Belt tension in a tracked robot is set by a sliding block, 59.5 mm wide, which carries the front wheels' 25 mm axle along the top of a 60 mm wide steel beam. A pair of these pieces, welded to the beam's sides, guides block and axle. From the axle's centre in its normal place, the beam's top lies 18 mm below and begins 22 mm behind. The axle travels 14 mm forward and 26 mm back. An M10 bolt across both pieces, 111 mm behind and 2 mm above, must grip the block. The M12 jack bolt that pushes the block lies 12 mm above; its head starts 137 mm behind and is turned with a spanner from the side. A solid foot stands on the beam from 177 mm back. Eighty pieces a year, in mud.

To grip the block, the pair must close over half a millimetre of side play, so each cheek has to be a plate that gives a little. I take 5 mm S235, laser cut and welded to the beam.

The axle runs in a slot 25.6 mm wide, which leaves 0.3 mm above and below. The slot is open in front, so block and axle slide in ready assembled. Behind, it ends 2 mm beyond the axle's travel, so the axle never strikes it.

The plate stands 40 mm below and 42 mm above the axle's centre, which leaves at least 27 mm of steel on each side of the slot. Behind the axle the lower edge drops to 60 mm, to overlap the beam's side for welding.

Behind the 10.5 mm clamp hole the top edge falls to 10 mm above the beam, and a spanner gets at the jack bolt's head; near the forward stop it comes from above. Outer corners have 8 mm radii.

CAD program (CadQuery, mm):

```python
"""Front cheek. Guides the front axle in its slot, and is drawn against the tension block by the clamp bolt; it is low beside the jack bolt, for a spanner."""

import cadquery as cq

BELT_T = 10
BAR_H = 20.5
ROAD_R, IDLER_R, TYRE_SQUEEZE = 67, 95, 0.5
ROAD_Z = BAR_H + BELT_T + ROAD_R - TYRE_SQUEEZE
FRONT_X = -477
IDLER_Z = 145
STUB_D = 25
BEAM = 60
BEAM_TOP = ROAD_Z + BEAM / 2
CHEEK_T, CHEEK_X = 5, (-314, 205)  # the front and the rear cheeks end there on the beam
BLOCK_H = 40
TENSION = (-14, 26)  # its travel from where it stands, toward the tail
CLAMP_X, CLAMP_Z = FRONT_X + IDLER_R + 16, BEAM_TOP + BLOCK_H / 2  # a socket passes behind the idlers' rims


def pierce(body, points, d):
    """Round holes through the plate in hand."""
    return body.cut(cq.Workplane("XY").pushPoints(points).circle(d / 2).extrude(CHEEK_T, both=True))


low, high, waist, slot = ROAD_Z - 12 - IDLER_Z, 42, BEAM_TOP + 10 - IDLER_Z, STUB_D + 0.6
front, clamp, back = TENSION[0] - 16, CLAMP_X - FRONT_X, CHEEK_X[0] - FRONT_X
cheek = (
    cq.Workplane("XY")
    .polyline([(front, -40), (30, low), (back, low), (back, waist), (clamp + 30, waist), (clamp + 12, high), (front, high)])
    .close()
    .extrude(CHEEK_T / 2, both=True)
    .edges("|Z")
    .fillet(8)
)
cheek = cheek.cut(
    cq.Workplane("XY")
    .center(TENSION[1] + 2 - 40, 0)
    .slot2D(80 + slot, slot)
    .extrude(CHEEK_T, both=True)
)
cheek = pierce(cheek, [(clamp, CLAMP_Z - IDLER_Z)], 10.5)

result = cheek
```
